- A flat rectangular duct brings filtered, heated air into a drying bowl. Its fourth side is a thick plate with the heaters; this part is half of the wall round the other three. Two of the same part must close it.
- Datum: the duct's centre and the top of the bowl's lid, on which the wall stands.
- The heater plate's inner face is at x = 280 mm, and the plate runs from y = -315 to 315. Its heaters reach across to x = -269, with sheaths at up to 260 °C.
- The filter's deck lies on top, 73 mm above the lid.
- The lid is 914 mm across, and its centre is 30 mm from the duct's, at y = -30. The duct must stay on it.
- The deck and all it carries weigh about 20 kg; suction adds up to 190 N.
- The duct is at up to 500 Pa below the room, after the HEPA filter: no leaks, no rust, no loose particles.
- Make 60 a year.

Each half is an L, folded once from a strip 73 mm wide and 2 mm thick. The long leg is 561 mm outside and ends on the heater plate; the short one is 311 mm, half the duct's length. Turned upside down, the same part makes the other half, and the two short legs meet end to end. So one blank and one fold do for the whole wall.

The sizes follow the neighbours. The short leg's inner face is at x = -279, 10 mm beyond the heaters' tips. The duct is 622 mm long over both halves, so the 630 mm heater plate covers its open side.

Edges are plain and square. They butt against lid, deck and plate, where continuous welds keep unfiltered air out; a screwed joint would need a gasket on every edge.

Heaters at 260 °C close by rule out plastic. 316L stands the heat and the damp air from the bowl, and sheds nothing after electropolishing.

CAD program (OpenSCAD, mm):

```openscad
// Plenum wall.

$fn = 96;

RIM_Z = 1752;
RIM_T = 8;
GASKET_T = 2;
LID_T = 3;
LID_Z = RIM_Z + RIM_T + GASKET_T;
LID_TOP = LID_Z + LID_T;
PLENUM = 560;
PLENUM_L = 620;
PLENUM_T = 2;
FILTER_DECK_Z = 1838;

PLENUM_H = FILTER_DECK_Z - LID_TOP;
BEND_R = PLENUM_T;  // inside radius
BEND = [-PLENUM / 2 + PLENUM_T / 2 + BEND_R, -PLENUM_L / 2 + PLENUM_T / 2 + BEND_R];  // centre of the bend
eps = 0.01;

// Area on the inner side of the wall, with radius r around the centre of the bend.
module bend_area(r, over = 0) {
    hull() {
        translate(BEND) circle(r);
        polygon([
            [PLENUM / 2 + over, BEND[1] - r],
            [PLENUM / 2 + over, over],
            [BEND[0] - r, over]
        ]);
    }
}

// one half; two of them are butt-welded to a U
linear_extrude(PLENUM_H)
    difference() {
        bend_area(BEND_R + PLENUM_T);
        bend_area(BEND_R, eps);
    }
```
